- Passes heat from six power transistors to a flat heat sink above them, and insulates one from the other.
- Datum: centre of the heat sink, which is 12 x 50 mm. Transistor cases are 6 x 5 mm, level on top, centred at x = 2.5 and y = ±2.95, ±8.85 and ±22.
- Two rubber grommets, 6.5 mm across, stand through the sink at x = -1.35, y = ±15.25 in 7 mm holes.
- Heat: up to 13 W in all at the aircraft's current limit.
- Nothing else holds the sink down, and it must not lift in vibration.
- It is fitted by hand, two to an aircraft: 6,000 a year.

One pad under the whole sink is quicker to place than six small ones, and it bonds the sink over its full length. The material is a ceramic-filled rubber, 3 W/mK, insulating and self-adhesive on both faces, so it needs no clips or screws.

At 0.5 mm thick over six cases of 30 mm², 13 W costs 13 x 0.0005 / (3 x 0.00018) = 12 K. Double the thickness would double that.

The outline follows the sink, 12 x 50 mm. Round the two grommets it has notches open to one long edge, not closed holes. A hole would leave a strip barely 1 mm wide beside it, which would tear as the pad is peeled. The notches are 7 mm wide and pass between the transistors without uncovering any. A steel-rule die cuts the shape in one stroke.

The part in CadQuery (millimetres):

```python
"""Heat pad."""

import cadquery as cq

SIDES = (1, -1)
STACK = 30.5  # standard flight stack and transmitter pattern
SINK_X = 16.6
SINK_W = 12
SINK_L = 50
SINK_HOLE = 7
HEAT_PAD_T = 0.5

SINK_HOLES = [(STACK / 2 - SINK_X, end * STACK / 2) for end in SIDES]

x, y, r = SINK_W / 2, SINK_L / 2, SINK_HOLE / 2

pad = (
    cq.Workplane("XY")
    .box(SINK_W, SINK_L, HEAT_PAD_T, centered=(True, True, False))
    .edges("|Z")
    .fillet(1)
)

# it is notched round the two grommets
notch = (
    cq.Workplane("XY")
    .box(SINK_W, SINK_HOLE, HEAT_PAD_T, centered=(False, True, False))
    .edges("|Z and >X")
    .fillet(r - 0.5)
)
for u, v in SINK_HOLES:
    pad = pad.cut(notch.translate((u + r - SINK_W, v, 0)))

# mouths of the notches
pad = (
    pad.edges("|Z")
    .edges(cq.selectors.BoxSelector((-x - 0.1, -y + 2, -1), (-x + 0.1, y - 2, HEAT_PAD_T + 1)))
    .fillet(0.5)
)

result = pad
```
